Cover for the open side of a round camera mount on a toy drone, so that it looks like a solid motor drum. Datum: the drum's rim plane and centre.

- Drum: ABS, 30 mm outside, 28.1 mm bore at the rim.
- Inside it, two ribs 1.05 mm thick run from near the middle to the top edge, one almost on the centre line and one 5.3 mm to one side. They rise to 0.1 mm below the rim.
- At most 5 mm may stand out beyond the rim.
- Fixed for good, and centred without a jig.
- Carries no load but knocks in a crash; every tenth of a gram counts.

With no load to carry, the cap is a thin ABS dish, the same plastic as the drum, so the two can be cemented together. It is 3.5 mm high with a 0.9 mm top. The side wall is just under 1 mm thick and matches the drum's rim at 30 mm, which makes the joint read as a fine line. The outer edge is rounded to 0.9 mm, and 1° of draft lets the dish leave a plain two-part mould.

Three small tabs reach 1.5 mm into the drum and centre the cap with about 0.1 mm of play. They stand 120° apart, one at the bottom and two high on the flanks, where they miss both ribs. Each has a foot inside the dish that ties it to the wall, since the tab stands just inside the rim and would touch nothing else.

The part in build123d (millimetres):

```python
"""Drum cap. The drum's rim lies on z = 0 and the cap stands out along +z; +x points up on the drone."""

import math
from build123d import *

WALL = 0.9
PIN_DRAFT = 0.6  # bosses, ribs and cores
DRUM_D = 30
DRUM_BORE = 28.1
CAP_L = 3.5


def tan(degrees):
    return math.tan(math.radians(degrees))


def post(d, z0, z1, draft=PIN_DRAFT):
    """A round boss or core pin, d across at z0, that narrows toward z1 (or widens, with a negative draft)."""
    plane = Plane((0, 0, z0), x_dir=(1, 0, 0), z_dir=(0, 0, z1 - z0))
    high = abs(z1 - z0)
    return Solid.make_cone(d / 2, d / 2 - high * tan(draft), high, plane) if draft else Solid.make_cylinder(d / 2, high, plane)


def pad(length, width, radius, z0, z1, draft=PIN_DRAFT):
    """The same with a rectangular section and round corners."""
    less = abs(z1 - z0) * tan(draft)
    with BuildPart() as body:
        for z, inset in ((z0, 0), (z1, less)):
            with BuildSketch(Plane.XY.offset(z)):
                if radius:
                    RectangleRounded(length - 2 * inset, width - 2 * inset, max(radius - inset, 0.2))
                else:
                    Rectangle(length - 2 * inset, width - 2 * inset)
        loft(ruled=True)
    return body.part.solid()


with BuildPart() as cap:
    add(post(DRUM_D, 0, CAP_L, 1))
    fillet(cap.edges().group_by(Axis.Z)[-1], WALL)
    add(post(DRUM_BORE, 0, CAP_L - WALL, 1), mode=Mode.SUBTRACT)
    with PolarLocations(DRUM_BORE / 2 - 0.7, 3, 60):  # tabs centre it in the drum
        add(pad(1.2, 1, 0, 0, -1.5))
    with PolarLocations(DRUM_BORE / 2 - 0.55, 3, 60):
        add(pad(1.5, 1, 0, 0, CAP_L - 0.5, -PIN_DRAFT))

result = cap.part
```
